All cables and the air line of a bench robot enter through one removable plate at the back of its cast foot. Positions are x from the foot's centre line and z above the bench. The foot offers a flat seat of bare aluminium, 116 mm behind its middle (y in the model), x ±59 and z 26 to 102, round a window of x ±43.5 and z 33.5 to 89, with four M4 threads at x ±50, z 34 and 90. The plate carries an M28 power feed-through at x -25, z 61.25, and four M16 ones at x 10.75 and 32.25, z 46 and 76.5; their nuts are 32 and 19 mm across flats. It also needs a bare-metal M4 earth point for the whole robot. Plugs are pushed and pulled by hand, indoors. We need 150 a year.

The plate only has to stand the push of a plug and give a clean earth, so flat stainless sheet does. 304 needs no coat, which keeps the metal bare under the earth terminal. It is 2 mm thick and laser cut in one pass, without tooling, then tumbled to take off the burrs.

At 112 by 70 mm it overlaps the window by 12.5 mm at the sides, 6.5 below and 8 above, and stays inside the seat. The feed-through holes are 28.3 and 16.3 mm, 0.3 over their threads. Between neighbouring M16 holes 5.2 mm of sheet remains, and their nuts stand 2.5 mm apart, flat to flat. Over the corners a nut measures 21.9 mm, more than the 21.5 mm between centres, so the first of each pair is set with a flat toward the second, which then turns clear by 1 mm. The 4.5 mm earth hole sits on the centre line at z 61.25, in the free space between the power plug and the small ones. Four 4.5 mm holes take the M4 screws, and the corners are rounded to 4 mm.

The model, in FreeCAD:

```python
"""Connector plate."""

import FreeCAD as App
import Part
from FreeCAD import Vector

BACK = Vector(0, 1, 0)
SIDES = (-1, 1)
PANEL_Y, PANEL_Z, PANEL_W, PANEL_H, PANEL_T = 116, 62, 112, 70, 2
SOCKET_D = 16
SOCKET_PITCH = 21.5
SOCKET_ROWS = (76.5, 46)
POWER_D, POWER_X = 28, -25  # one keyed plug carries all four motors and the brake, so that none can be crossed
SOCKETS = {"power": (POWER_X, sum(SOCKET_ROWS) / 2),
           **{name: ((k + 0.5) * SOCKET_PITCH, z) for z, row in zip(SOCKET_ROWS, (("signals", "encoders"), ("air", "camera"))) for k, name in enumerate(row)}}
M4_CLEARANCE = 4.5


def holes(points, way, d, depth):
    """Cylinders that start at the points and run that way."""
    return [Part.makeCylinder(d / 2, depth, p, way) for p in points]


PANEL_SCREWS = [Vector(s * 50, PANEL_Y, PANEL_Z + t * 28) for s in SIDES for t in SIDES]
PANEL_EARTH = [Vector(0, PANEL_Y, sum(SOCKET_ROWS) / 2)]

plate = Part.makeBox(PANEL_W, PANEL_T, PANEL_H, Vector(-PANEL_W / 2, PANEL_Y, PANEL_Z - PANEL_H / 2))
plate = plate.makeFillet(4, [e for e in plate.Edges if abs(e.Length - PANEL_T) < 1e-6])

cutters = []
for name, (x, z) in SOCKETS.items():
    cutters += holes([Vector(x, PANEL_Y, z)], BACK, (POWER_D if name == "power" else SOCKET_D) + 0.3, PANEL_T)
cutters += holes(PANEL_SCREWS + PANEL_EARTH, BACK, M4_CLEARANCE, PANEL_T)

result = plate.cut(Part.makeCompound(cutters))
Part.show(result)
```
